- Dark mask in the front panel of a cabinet-mounted device. It carries a clear, uncut overlay and frames what shows through it.
- Datum: centre of the cover's recess, 68.8 wide, 90.6 high and 0.5 deep. The overlay takes 0.15 of that depth.
- Display glass: 61.5 x 31 at (0, 14.5), behind the film; its edges should be hidden.
- Four lamps, 3 mm across, at x -29, -13.8, 0 and 21, y 35, in 3.6 mm holes.
- Keys stand 0.35 above the recess floor and sink 0.5 when pressed: two 18 x 18 at (±22, -19.5), and a barrel-shaped pair at (0, -19.5), 22.6 wide and 26.6 high over its crowns.
- The overlay must flex freely over the keys.
- Wiped with a damp cloth; 20,000 a year.

The film is a spacer as much as a mask. At 0.35 mm thick it lies level with the key tops, so the overlay runs flat across both. Self-adhesive polyester does this and is cut in one stroke on a steel-rule die.

The outline is 68.4 x 88.6 mm, which leaves 0.2 mm at the sides and 1 mm at the ends of the recess. The display window is 60.5 x 30 and covers 0.5 mm of the glass all round. Lamps show through windows of 3.4 x 2.2, which hide the upper and lower edges of their round holes.

Round the keys the film stays about 1 mm back, so the overlay has a free strip to bend in. The keys are only 1.7 mm apart, so these margins meet, and all the keys share one opening. Its sides leave 2.2 mm of film, the narrowest strip. Corners of 0.5 mm on outline and windows suit the bent steel rule.

CAD program (OpenSCAD, mm):

```openscad
// Keypad film. The origin lies on the recess floor, 11 below the recess's centre.

$fn = 96;

FILM = [68.4, 88.6];
FILM_Y = 11;
FILM_T = 0.35;
WINDOW = [60.5, 30];
WINDOW_Y = 25.5;
LAMPS = [for (x = [-29, -13.8, 0, 21]) [x, 46]];
LAMP_WINDOW = [3.4, 2.2];
KEY = 18;
KEY_X = 22;
KEY_Y = -8.5;
ARROW_W = 22.6;
ARROW_SIDE = 10.5;
ARROW_CROWN = 13.3;

module rounded_rectangle(size, r) {
    offset(r = r)
        square([size[0] - 2 * r, size[1] - 2 * r], center = true);
}

module square_outline(grow = 0) {
    rounded_rectangle([KEY + 2 * grow, KEY + 2 * grow], max(1.5 + grow, 0.5));
}

// The barrel that the up and down keys fill together.
module arrows_outline(grow = 0) {
    x = ARROW_W / 2 + grow;
    y = ARROW_SIDE + 0.6 * grow;
    crown = ARROW_CROWN + grow;
    rise = crown - y;
    r = (x * x + rise * rise) / (2 * rise);
    intersection() {
        square([2 * x, 2 * crown + 1], center = true);
        translate([0, crown - r]) circle(r, $fn = 360);
        translate([0, r - crown]) circle(r, $fn = 360);
    }
}

module key_openings(grow) {
    for (side = [-1, 1])
        translate([side * KEY_X, KEY_Y]) square_outline(grow);
    translate([0, KEY_Y]) arrows_outline(grow);
}

linear_extrude(FILM_T)
    difference() {
        translate([0, FILM_Y]) rounded_rectangle(FILM, 0.5);
        translate([0, WINDOW_Y]) rounded_rectangle(WINDOW, 0.5);
        for (p = LAMPS)
            translate(p) rounded_rectangle(LAMP_WINDOW, 0.5);
        key_openings(1);
    }
```
